Background: a double-acting air cylinder of 50.8 mm bore and 8.8 mm stroke drives a robot gripper at 6.9 bar. Its piston is needed 600 times a year. Heights are from the lower stop, piston down, in mm.

- Lower stop: the floor of a 29.5 wide dish in the end cap, with 45° walls up to the cap's face at 2.1. An 11 wide recess in the middle, 2.2 deep from the dish's floor, takes a screw head.
- Upper stop: the end of a 20 wide bush housing, at 13.5. The cylinder's roof is at 18.3.
- The bore is true and unbroken from 4.9 to 16.1; the seal, an O-ring 46 × 2.5, must rub only within that.
- Rod: 11.95 across, its end at 3.3, tapped M5 for a button-head screw with a 10 × 1 bonded seal.
- The rod is guided elsewhere.
- A ring magnet, 42 × 34 × 3, must work switches outside the cylinder whichever way the piston is turned.
- Force: 1,399 N up, 1,320 N down.

Because the rod is already guided, the piston need not touch the bore. It is 50.4 mm across, and only its O-ring rubs, squeezed 12% in a groove 46.4 mm across. The groove's middle is 6 mm up, which keeps the seal's rubbing line in the true bore at both ends.

It is round all over, so it fits at any angle, and is turned from 6061-T6 bar and anodised. The magnet's groove is milled in the top face.

A 28 mm hub lands in the cap's dish while the rim stays 0.5 mm above the cap, so air reaches under it at once. A 21 mm well swallows the bush housing; its floor, 4.7 mm up, is the upper stop.

The rod sits 1.4 mm deep in that floor. The web left between rod and screw is 1.5 mm thick, and the upward push shears it at 1,399 / (π × 11 × 1.5) = 27 MPa.

The model, in CadQuery:

```python
"""Piston. Round all over, with its hub's face on z = 0."""

import math
import cadquery as cq

BORE = 50.8
JAW_STROKE = 5.1
SLOPE = 30  # of the wedge by which the rod moves the jaws, from the axis; greased, the jaws close with 1670 N at friction 0.1 and 1340 N at 0.17
TAN = math.tan(math.radians(SLOPE))
STROKE = round(JAW_STROKE / TAN, 1)
PISTON_PLAY = 0.4
BODY_H = 45.7
LEAD_IN = 0.3
EDGE = 0.2
SLOT_H = 17.5
FLOOR = BODY_H - SLOT_H
SEAT_Z = 6.3
ROD_D = 12
ROD_GROOVE_W = 2.5
ROD_LIP = 0.85
BUSH_L = 6
BUSH_TOP = FLOOR - ROD_GROOVE_W - 2 * ROD_LIP
BUSH_Z = BUSH_TOP - BUSH_L
BUSH_ROOM = 0.3  # the seat is so much deeper than the bush, so that the longest bush sold stays clear of the piston
HOUSING_D, HOUSING_Z = 20, BUSH_Z - BUSH_ROOM  # the bush's housing hangs from the roof, and stops the piston when the jaws are open
DISH = 2.1
PISTON_Z = SEAT_Z - DISH
PISTON_D, PISTON_T, PISTON_CHAMFER = BORE - PISTON_PLAY, 6.5, 0.5
HUB_D, HUB_UNDER = 28, 2.6
PISTON_H = HUB_UNDER + PISTON_T
WELL_D, WELL_Z = HOUSING_D + 1, HOUSING_Z - STROKE - PISTON_Z  # takes the bush's housing; its floor, over the hub's face
PISTON_GROOVE_D = 46.4
PISTON_GROOVE_W = 3
PISTON_SEAL_Z = 6  # over the hub's face; the seal stays in the true bore at both ends of the stroke
HEAD_BORE_D, HEAD_BORE, PISTON_HOLE, ROD_SEAT = 11, 1.8, 5.3, 1.4
MAGNET_OD, MAGNET_ID, MAGNET_T = 42, 34, 3  # a ring, which gives about 4 mT in the switch slots however the piston is turned
MAGNET_ROOM = 0.2  # for its glue
MAGNET_Z = PISTON_H - MAGNET_T - MAGNET_ROOM

r, hub, well, rod, c = PISTON_D / 2, HUB_D / 2, WELL_D / 2, ROD_D / 2, PISTON_CHAMFER
piston = (
    cq.Workplane("XZ")
    .polyline([
        (HEAD_BORE_D / 2 + LEAD_IN, 0), (hub, 0), (hub + HUB_UNDER, HUB_UNDER), (r - c, HUB_UNDER), (r, HUB_UNDER + c),
        (r, PISTON_SEAL_Z - PISTON_GROOVE_W / 2), (PISTON_GROOVE_D / 2, PISTON_SEAL_Z - PISTON_GROOVE_W / 2),
        (PISTON_GROOVE_D / 2, PISTON_SEAL_Z + PISTON_GROOVE_W / 2), (r, PISTON_SEAL_Z + PISTON_GROOVE_W / 2),
        (r, PISTON_H - c), (r - c, PISTON_H), (well + LEAD_IN, PISTON_H), (well, PISTON_H - LEAD_IN), (well, WELL_Z),
        (rod + EDGE, WELL_Z), (rod, WELL_Z - EDGE), (rod, WELL_Z - ROD_SEAT), (PISTON_HOLE / 2, WELL_Z - ROD_SEAT),
        (PISTON_HOLE / 2, HEAD_BORE), (HEAD_BORE_D / 2, HEAD_BORE), (HEAD_BORE_D / 2, LEAD_IN)])
    .close()
    .revolve(360, (0, 0, 0), (0, 1, 0))
)

# groove for the magnet
groove = (
    cq.Workplane("XY", origin=(0, 0, MAGNET_Z))
    .circle((MAGNET_OD + MAGNET_ROOM) / 2)
    .circle((MAGNET_ID - MAGNET_ROOM) / 2)
    .extrude(PISTON_H - MAGNET_Z)
)
piston = piston.cut(groove)
# the top's circles, from the well outwards: the groove's are the middle two
piston = piston.edges(">Z").sort(lambda e: e.radius())[1:3].chamfer(LEAD_IN)

result = piston
```
